In a prosthetic hand, this piece joins the palm frame and the thumb's bearing to the wrist. Datum: hand axis and wrist-side face; x toward the fingers, y toward the thumb, z out of the palm.

- Frame foot at x = 8.7: M3 cap screws from the wrist side at (y, z) = (-9, -9), (9, -9), (-1.5, 2.6). Its fixed 2.5 mm dowels stand at (3.7, -8.5) and (-1.5, -3.2).
- A flat wrist cap covers the x = 0 face, held by M3 screws at (±12, -4.4) and (±12, 2.6).
- Thumb seat, 22 mm across, on a face at x = 4.9: spigot 9.06 mm, 4.7 mm long, at (17.5, 8.6); 2 mm dowel at (17.5, 16.1). It is pressed on with 357 N.
- A cable's plug and 12 × 6 mm grommet pass at (-1.2, 9.5).
- Back cover: radial M3 screw at x = 4.4, z = -17.6.
- Load: 883 N pull, or 35 N·m bending at the foot.

Yearly need: 400.

Two neighbours bear on the finger side at different depths, so the plate is a stepped disc. It is 8.7 mm thick under the frame foot and 4.9 mm under the thumb seat, where a rounded lobe of 12.9 mm radius carries the seat past the disc's edge. It is milled from 7075 aluminium, as it carries the whole hand on M3 screws and threads.

The three frame screws enter from the wrist side. Their heads are 3 mm high and sit in counterbores 3.2 mm deep, so the cap lies flat over them, and 5.5 mm of metal stays under each head. The frame's dowels enter holes 0.03 mm over size, which lets the joint go together without fitting. The thumb seat's spigot is pressed into a 9 mm bore, and the dowel keeps it from turning.

The cable window is 12 × 6 mm with 2.1 mm corners, which an ordinary end mill leaves.

The part in CadQuery (millimetres):

```python
"""Wrist plate. Here x runs toward the wrist, against the brief's x, and the wrist-side face lies at x = -2.3; y and z are the brief's."""

import cadquery as cq

RUNNING = 0.03  # play of a pin in a reamed bore
TIGHT = 0.02  # interference of a press fit
LEAD_IN = 0.3
PITCHES = {2: 0.4, 2.5: 0.45, 3: 0.5, 4: 0.7, 5: 0.8}
CLEAR = {2: 2.2, 2.5: 2.7, 3: 3.3, 4: 4.3}
COUNTERBORE = 6
SWING_AT = (-10.3, 17.5, 8.6)
SEAT_SPIGOT_D = 9
SEAT_DOWEL_R = 7.5
PLATE_FACE, PLATE_TOP, PLATE_R, PLATE_Z = -2.3, -11, 18.3, 0.7
PLATFORM_TOP, PLATFORM_R, PLATFORM_EDGE = -7.2, 12.9, 5.6
FOOT_SCREWS = [(-9, -9), (9, -9), (-1.5, 2.6)]
FOOT_SCREW_SINK = 3.2
FOOT_DOWELS = [(3.7, -8.5), (-1.5, -3.2)]
FOOT_DOWEL_D = 2.5
DOWEL_D = 2
WRIST_SCREW_X = -6.7
CAP_SCREWS = [(y, z) for y in (-12, 12) for z in (-4.4, 2.6)]
CABLE_AT = (-1.2, 9.5)
CABLE_WINDOW = (12, 6, 2.1)


def tapped(plane, at, d, depth):
    """A blind thread, with the tap drill's hole and point under it."""
    core, below = (d - PITCHES[d]) / 2, depth + 2 * PITCHES[d]
    return (
        cq.Workplane(plane, origin=at)
        .polyline([(0, 0), (d / 2, 0), (d / 2, depth), (core, depth), (core, below), (0, below + 0.36 * core)])
        .close()
        .revolve(360, (0, 0), (0, 1))
    )


SEAT_CENTRE = SWING_AT[1:]
y, z = SEAT_CENTRE

plate = cq.Workplane("YZ", origin=(PLATE_TOP, 0, PLATE_Z)).circle(PLATE_R).extrude(PLATE_FACE - PLATE_TOP)
step = (
    cq.Workplane("YZ", origin=(PLATE_TOP, PLATFORM_EDGE, -4.5))
    .rect(30 - PLATFORM_EDGE, 34.5, centered=False)
    .extrude(PLATFORM_TOP - PLATE_TOP)
    .edges("|X")
    .fillet(2.1)
)
platform = (
    cq.Workplane("YZ", origin=(PLATFORM_TOP, 0, 0))
    .moveTo(PLATFORM_EDGE, z - PLATFORM_R)
    .lineTo(y, z - PLATFORM_R)
    .threePointArc((y + PLATFORM_R, z), (y, z + PLATFORM_R))
    .lineTo(PLATFORM_EDGE, z + PLATFORM_R)
    .close()
    .extrude(PLATE_FACE - PLATFORM_TOP)
)
width, height, corner = CABLE_WINDOW
cable_window = (
    cq.Workplane("YZ", origin=(PLATE_TOP, *CABLE_AT))
    .rect(width, height)
    .extrude(PLATE_FACE - PLATE_TOP)
    .edges("|X")
    .fillet(corner)
)
wrist_face = cq.Workplane("YZ", origin=(PLATE_FACE, 0, 0))

result = (
    plate.cut(step)
    .union(platform)
    .cut(cable_window)
    .copyWorkplane(wrist_face)
    .pushPoints([(y, z + SEAT_DOWEL_R)])
    .hole(DOWEL_D - TIGHT)
    .copyWorkplane(wrist_face)
    .pushPoints([SEAT_CENTRE])
    .hole(SEAT_SPIGOT_D)
    .edges(cq.selectors.NearestToPointSelector((PLATFORM_TOP, y, z)))
    .chamfer(LEAD_IN)
    .copyWorkplane(wrist_face)
    .pushPoints(FOOT_SCREWS)
    .cboreHole(CLEAR[3], COUNTERBORE, FOOT_SCREW_SINK)
    .copyWorkplane(wrist_face)
    .pushPoints(CAP_SCREWS)
    .hole(3)
    .copyWorkplane(wrist_face)
    .pushPoints(FOOT_DOWELS)
    .hole(FOOT_DOWEL_D + RUNNING)
    .cut(tapped("XZ", (WRIST_SCREW_X, 0, PLATE_Z - PLATE_R), 3, 6))
)
```
